In a breaker with a disconnector, a finger on the drive bar blocks a notched sector while the breaker is closed. This part holds the finger's tip against the sector's push. Positions are from the sector's shaft, seen along it.

- It sits on the inside of the 3 mm stainless end plate, between side walls 214 mm apart. A ledge lies 30 mm below the shaft.
- The shaft's bearing boss passes through, 37.8 mm across.
- The finger's centre is 18 mm to the rear and 48 mm up. It is 9.6 mm thick and 12 mm high, and dips 2.3 mm as it slides. Its tip ends 2 mm from the end plate; the last 4 mm are tapered.
- A 10 mm locking rod enters 35.1 mm to the front and 27 mm up.
- The sector turns 15.3 mm from the end plate, and must find support there if the finger strikes it endways.
- A man's wrong pull puts 500 N m on the sector: 500 / 0.048 = 10.4 kN sideways on the finger.
- 1,500 a year.

The sector pushes the finger sideways with 10.4 kN, so the finger needs a firm hold right beside it. I use a 15 mm plate of stainless 304, welded to the end plate. It leaves the sector 0.3 mm of running gap, and backs it over a broad face when the finger strikes. Rolled plate can come more than 0.3 mm too thick, and the sector would then rub. So the face toward the sector is skimmed to 15.0 mm at most, in the same clamping as the slot.

Of the finger, 9 mm of full thickness lie in the slot. That gives 10,400 / (9 x 12) = 96 MPa of mean pressure.

The slot is 9.8 mm wide, 0.1 mm of play on each side, because any play here lets the blades move. A laser doesn't hold that in 15 mm plate, so the slot is milled. Its straight flanks are 18 mm high, enough for the finger's 12 mm and its dip.

The plate is 204 mm wide, to lead the force toward both side walls. Round the shaft it reaches down 29 mm, just clear of the ledge. The 38 mm hole is lined up with the end plate's for welding, and the boss then passes through both. The rod's hole is 12 mm.

The model, in CadQuery:

```python
"""Interlock keeper. Welded across the end plate. Its slot steadies the tip of the drive bar's finger, and its face backs the sector against a closing blow"""

from math import cos, dist, radians, sin
import cadquery as cq


def polar(r, angle, centre=(0, 0)):
    return (centre[0] + r * cos(radians(angle)), centre[1] + r * sin(radians(angle)))


def seen(point, origin):
    """The point, measured from origin."""
    return (point[0] - origin[0], point[1] - origin[1])


DOUBLER = (122, 204, 4)
PIN_PLAY = 0.2
CAMSHAFT = (140, 138)
CLOSE_ROLLER_ARM = 22
CLOSE_ROLLER_ANGLE = 105
CLOSE_PROP = 70
CLOSE_ROLLER = polar(CLOSE_ROLLER_ARM, CLOSE_ROLLER_ANGLE, CAMSHAFT)
CLOSE = polar(CLOSE_PROP, CLOSE_ROLLER_ANGLE - 90, CLOSE_ROLLER)
LEVER_T = 8
INTERLOCK = (-18, 73)
LOCK_HOLE = 38
LOCK_FINGER_T = 9.6
LOCK_PLAY = 0.1
KEEPER_SLOT = 18
FINGER_Z = 121
KEEPER_T = 15
GATE_ARM_Y, GATE_PIN, EYE_BOLT = -41, (CLOSE[0] + 15, 100), (6, 60, 14, 7)  # eye bolt: thread, length, eye, thick
GATE_GRIP = 16 + PIN_PLAY  # of the clip pin through eye bolt and arm
GATE_END_PLAY = GATE_GRIP - LEVER_T - EYE_BOLT[3]
GATE_Y = GATE_ARM_Y - LEVER_T - (GATE_END_PLAY + EYE_BOLT[3]) / 2
GATE_AT = (GATE_Y, GATE_PIN[1])
GATE_HOLE = 12


def plate(points, thickness):
    """A plate with a closed outline through (u, v, corner radius)."""
    body = cq.Workplane("XY").polyline([p[:2] for p in points]).close().extrude(thickness)
    for r in sorted({p[2] for p in points}):
        corners = [p[:2] for p in points if p[2] == r]
        body = (
            body.edges("|Z")
            .filter(lambda e: any(dist(c, (e.Center().x, e.Center().y)) < 0.001 for c in corners))
            .fillet(r)
        )
    return body


finger, end = seen((0, FINGER_Z), INTERLOCK), DOUBLER[1] / 2
edge = [(-end, 90, 3), (-50, 90, 8), (-44, 44, 12), (8, 44, 12), (30, 90, 8), (end, 90, 3), (end, 120, 3), (0, 148, 40), (-end, 120, 3)]
slot_width = LOCK_FINGER_T + 2 * LOCK_PLAY

result = (
    plate([(*seen(p, INTERLOCK), p[2]) for p in edge], KEEPER_T)
    .faces(">Z")
    .workplane(origin=(0, 0, 0))
    .hole(LOCK_HOLE)
    .faces(">Z")
    .workplane(origin=(0, 0, 0))
    .pushPoints([seen(GATE_AT, INTERLOCK)])
    .hole(GATE_HOLE)
    .faces(">Z")
    .workplane(origin=(0, 0, 0))
    .pushPoints([finger])
    .slot2D(KEEPER_SLOT + slot_width, slot_width, 90)
    .cutThruAll()
)
```
